- One of two strips that the lower drawer of a work table slides on.
- Datum: the sliding level, and the inner face of the side apron that carries the strip.
- The apron has a groove 6 mm deep and 7 mm high, its upper face at the sliding level. Below it a 5 mm ledge is left, down to the apron's lower edge.
- The drawer's side, 10 mm thick, runs between 10.8 and 20.8 mm from the apron's face.
- A guide 10 mm wide stands on the strip, against the apron.
- Front and rear posts are 298 mm apart.
- Load: half of a 30 N drawer, sliding daily; the drawer must pull easily.
- Heated rooms, with changing humidity.
- 120 a year.

Glue alone shouldn't hold up a drawer, so the strip is rebated to leave a tongue that sits in the groove over the ledge. The tongue is 6 mm long and 6.8 mm thick, which leaves 0.2 mm for glue.

The strip is 30 mm wide. 24 mm of that stands out from the apron, enough for the guide and for the drawer side with 3 mm to spare. It is 12 mm thick, so it ends level with the apron's lower edge. The load is slight: 15 N at about 16 mm is 240 N mm, spread along the tongue.

Pine is cheap, and polished with wax it lets the drawer slide easily. Its grain runs with the apron's, so it can be glued along its whole length. It is cut from planed strip to 297 mm, which leaves 0.5 mm at each post.

The model, in CadQuery:

```python
"""Lower runner. Its tongue lies in the apron's groove, and its shoulder bears on the ledge below.

The sliding level is z = 0, and the apron's inner face is x = 9; x = 0 is the middle of the strip's width.
"""

import cadquery as cq

CASE_D = 390
POST = 46
RAIL_T = 20
SPAN = CASE_D - 2 * POST
RUNNERS_T = (RAIL_T, 12)
TONGUE_T = 7  # of the lower runner; its groove leaves a ledge under it
HOUSING = 6
RUNNER_W = 30
FIT, END_PLAY = 0.2, 0.5  # room for glue, taken off the tongue's thickness, and room at each end of the strip

result = (
    cq.Workplane("XY")
    .rect(RUNNER_W, SPAN - 2 * END_PLAY)
    .extrude(-RUNNERS_T[1])
    .cut(
        cq.Workplane("XY", origin=(RUNNER_W / 2, 0, FIT - TONGUE_T))
        .rect(2 * HOUSING, SPAN)
        .extrude(-RUNNERS_T[1])
    )
)
```
